Four of these brace the foot of a lifting manipulator's column, a steel tube of 220 mm diameter standing on a 760 mm square, 20 mm thick base plate, and they stand on the plate's diagonals. Measured from the column's axis, anchor bolts M20 sit at 215 and 325 mm (both ways round in each corner) and a jacking screw M16 at 345 and 345 mm, all needing a spanner, and a weld runs round the column's foot. The arm above tips the column with 3.9 kN m in any direction, indoors, and 240 pieces are needed a year.

The brace has to lead the tipping moment from the tube out to the anchors. Along the diagonal the anchors lie 382 mm from the column's axis. A foot 340 mm long ends at 450 mm, beyond them and 38 mm short of the jacking screw's centre.

Two opposite gussets, loaded at mid-foot 560 mm apart, take 3.9 / 0.56 = 7 kN each. At the column that makes 1.2 kN m on a section 12 x 415 mm, under 4 MPa, so plain S235 is ample and the piece serves stiffness. It is 430 mm high.

It is laser cut from 12 mm plate and welded on. The inner corner is cut off by 15 mm to pass over the column's own weld. Both tips end in a blunt 15 mm toe, which gives the seam something to run out on. The long edge is hollowed by 20 mm, and the free edges, save those of the cut-off corner, are broken by 0.5 mm for hands and paint.

The part in FreeCAD (millimetres):

```python
"""Gusset, drawn lying flat: x runs outward from the column's wall, 110 from its axis, and y up from the base plate's top."""

import FreeCAD as App
import Part
from FreeCAD import Vector

EDGE = 0.5
GUSSET_H, GUSSET_W, GUSSET_T, GUSSET_SAG, TOE = 430, 340, 12, 20, 15


def rim(part, *faces):
    """The edges round a plate's underside (0) or top (-1)."""
    flat = sorted([f for f in part.Faces if f.BoundBox.ZLength < 0.01], key=lambda f: f.CenterOfMass.z)
    return [edge for k in faces for edge in flat[k].OuterWire.Edges]


points = [(TOE, GUSSET_H), (0, GUSSET_H), (0, TOE), (TOE, 0), (GUSSET_W, 0), (GUSSET_W, TOE)]
points = [Vector(x, y, 0) for x, y in points]
start, end = points[-1], points[0]
chord = end - start
sag = Vector(-chord.y, chord.x, 0).normalize() * GUSSET_SAG
arc = Part.Arc(start, (start + end) * 0.5 + sag, end).toShape()

outline = Part.Wire(Part.makePolygon(points).Edges + [arc])
part = Part.Face(outline).extrude(Vector(0, 0, GUSSET_T))
part = part.makeChamfer(EDGE, [
    e for e in rim(part, 0, -1)
    if e.CenterOfMass.x > GUSSET_W - 1 or e.CenterOfMass.y > GUSSET_H - 1 or isinstance(e.Curve, Part.Circle)
])

result = part
Part.show(result)
```
